- A grinder's table turns round when a dog on its front strikes a reversing lever. This screw is the part of the dog that touches the lever, and sets the turning point finely.
- The dog has an M8 thread right through it, 58 mm long, parallel to the table's travel. The thread's axis lies 18 mm ahead of the table's front face.
- The tip normally stands 2 mm out of the dog's inner end, and must go 4 mm further.
- An M8 locknut, 4 mm high, sits on the dog's outer end.
- The table arrives at up to 4 m/min; the lever moves lightly.
- The turning point has to hold within 0.5 mm.
- Set by fingers, in coolant and grit.
- Two per machine, 400 a year.

The operator has to shift the turning point by tenths of a millimetre. The M8 thread has a pitch of 1.25 mm, so a tenth of a turn moves the tip 0.125 mm.

The shank's length follows from what it passes: 58 mm of dog, 2 mm standing out at the tip, 4 mm of locknut, 4 mm left for adjustment and a groove of 3 mm under the head, 71 mm in all. With a shorter shank the nut would lose thread to the groove before the tip had gone its 4 mm. The groove is 6 mm in diameter, and the thread runs out in it. On a shank of 68 mm without it, the thread would end about two pitches, 2.5 mm, short of the head, and there the nut would stop: the tip would go only about 4 - 2.5 = 1.5 mm further.

The head is 24 mm in diameter and 8 mm thick, for turning with the fingers. Its edge passes the table's face by 18 - 12 = 6 mm. A smooth rim would slip in fingers wet with coolant, both in setting and when they hold the screw while the locknut is tightened. So the rim has a straight knurl of 1 mm pitch, 75 grooves in all, 24 mm across when finished.

The lever pushes back only lightly, so strength decides nothing. Free-cutting steel suits a part that is nearly all thread, turned from bar in one go. It is blackened.

CAD program (build123d, mm):

```python
"""Dog screw. Sets the reversing point finely."""

from build123d import *

def outline(points):
    """A face from corners (u, v), or (u, v, radius) where they are rounded."""
    if sum(a[0] * b[1] - a[1] * b[0] for a, b in zip(points, [*points[1:], points[0]])) < 0:
        points = points[::-1]
    with BuildSketch() as sketch:
        Polygon(*[p[:2] for p in points], align=None)
        for u, v, *radius in points:
            if radius and radius[0]:
                fillet(sketch.vertices().sort_by_distance((u, v, 0))[0], radius[0])
    return sketch.sketch


def turned(profile, mode=Mode.ADD, at=Location()):
    """Revolves corners (diameter, z) or (diameter, z, radius) about the z axis of `at`."""
    face = Plane.XZ * outline([(d / 2, *rest) for d, *rest in profile])
    revolve(at * face, Axis.Z.located(at), mode=mode)


def stepped(start, *steps, bore=0, edge=0.5, at=Location()):
    """A shaft or sleeve from z = start, in steps (diameter, up to z), with both ends chamfered."""
    profile, z = [], start
    for d, end in steps:
        profile += [(d, z), (d, end)]
        z = end
    if edge:
        first, last = steps[0][0], steps[-1][0]
        profile = [(first - 2 * edge, start), (first, start + edge), *profile[1:-1], (last, z - edge), (last - 2 * edge, z)]
    turned([(bore, start), *profile, (bore, z)], at=at)


with BuildPart() as screw:
    stepped(-71, (8, -3), (6, 0), (24, 8), edge=0.8)  # the thread runs out in the groove under the head
    with BuildSketch():  # straight knurl, pitch 1
        with PolarLocations(12, 75, 90):
            Rectangle(0.6, 0.6, rotation=45)
    extrude(amount=8, mode=Mode.SUBTRACT)

result = screw.part
```
